A toy basket has to stand above a table and face the player squarely. This upright holds it.

Datum: centre of the upright where it meets the top of the block below; x toward the player, z up.

- Block: a socket 14.1 x 14.1 mm, 18.5 mm deep, corners R3 toward the player and R6 behind. The upright must go in one way only.
- Backboard: 102 mm wide, its back face at x = 10, from z = 156 to z = 218. The upright should not show above it.
- Hoop: its tenon, 12 mm wide and 8 mm high with R2 corners, comes through the backboard at z = 168 and reaches 12 mm behind the board's back face.
- Load: a hand's 50 N on the backboard, at worst at its top edge.
- Heated rooms, with seasonal changes of humidity.

Quantity: 3,000 a year.

The backboard's plane, 10 mm from the axis, suggests a 20 mm square bar. It is acacia, sawn from moulded stock with R1 edges, so one section serves the whole length.

The foot is a 14 x 14 x 18 mm tenon with a 3 mm shoulder all round, which sets the bar upright. Its corners copy the socket. Turned the wrong way, an R3 corner stands 1.2 mm over an R6 one, so the bar does not start.

The tenon's neck is the weakest section. A push of 50 N at z = 218 gives 10.9 N m there, or about 32 MPa, roughly a third of acacia's strength.

The bar ends at z = 205, hidden 13 mm below the board's top, which leaves 49 mm of its front face to glue to the board. The hoop's mortise is 12.1 x 8.1 mm and 12.5 mm deep, so the tenon does not bottom, and 7.5 mm of wood remains behind it. Tenon and mortise are routed, and the bar is then tumbled and varnished. The tenon, the mortise and the front face above z = 156 are masked from the varnish, since wood glue needs bare wood.

The part in FreeCAD (millimetres):

```python
"""Post."""

import FreeCAD as App
import Part
from FreeCAD import Vector

EASE = 1
TENON_PLAY = 0.1
TENON_GAP = 0.5                            # beyond a tenon's end, so that its shoulder seats
BASE_T = 7
BLOCK_H = 23
POST_W = 20
POST_L = 205                               # ends behind the backboard
BOARD_T = 6
HOOP_T = 8
HOOP_Z = 198
TENON_W, TENON_L, TENON_R = 14, 18, 3      # the post's square tenon, which sets the way it faces
TENON_BACK_R = 6                           # its rear corners are rounder, so that it goes in one way only
TAB_W, TAB_L, TAB_R = 12, 18, 2            # the hoop's tenon, through the backboard into the post
MORTISE_W, MORTISE_H = TAB_W + TENON_PLAY, HOOP_T + TENON_PLAY
POST_MORTISE = TAB_L - BOARD_T + TENON_GAP
BLOCK_TOP = BASE_T + BLOCK_H

X = Vector(1, 0, 0)
Z = Vector(0, 0, 1)


def edges_along(shape, axis):
    return [e for e in shape.Edges if abs(e.tangentAt(e.FirstParameter).dot(axis)) > 0.999]


tenon = Part.makeBox(TENON_W, TENON_W, TENON_L, Vector(-TENON_W / 2, -TENON_W / 2, -TENON_L))
tenon = tenon.makeFillet(TENON_R, [e for e in edges_along(tenon, Z) if e.CenterOfMass.x > 0])
tenon = tenon.makeFillet(TENON_BACK_R, [e for e in edges_along(tenon, Z) if e.CenterOfMass.x < 0])

mortise = Part.makeBox(
    POST_MORTISE,
    MORTISE_W,
    MORTISE_H,
    Vector(POST_W / 2 - POST_MORTISE, -MORTISE_W / 2, HOOP_Z - BLOCK_TOP - MORTISE_H / 2),
)
mortise = mortise.makeFillet(TAB_R, edges_along(mortise, X))

post = Part.makeBox(POST_W, POST_W, POST_L, Vector(-POST_W / 2, -POST_W / 2, 0))
post = post.makeFillet(EASE, edges_along(post, Z))
post = post.fuse(tenon).cut(mortise).removeSplitter()

result = post
Part.show(result)
```
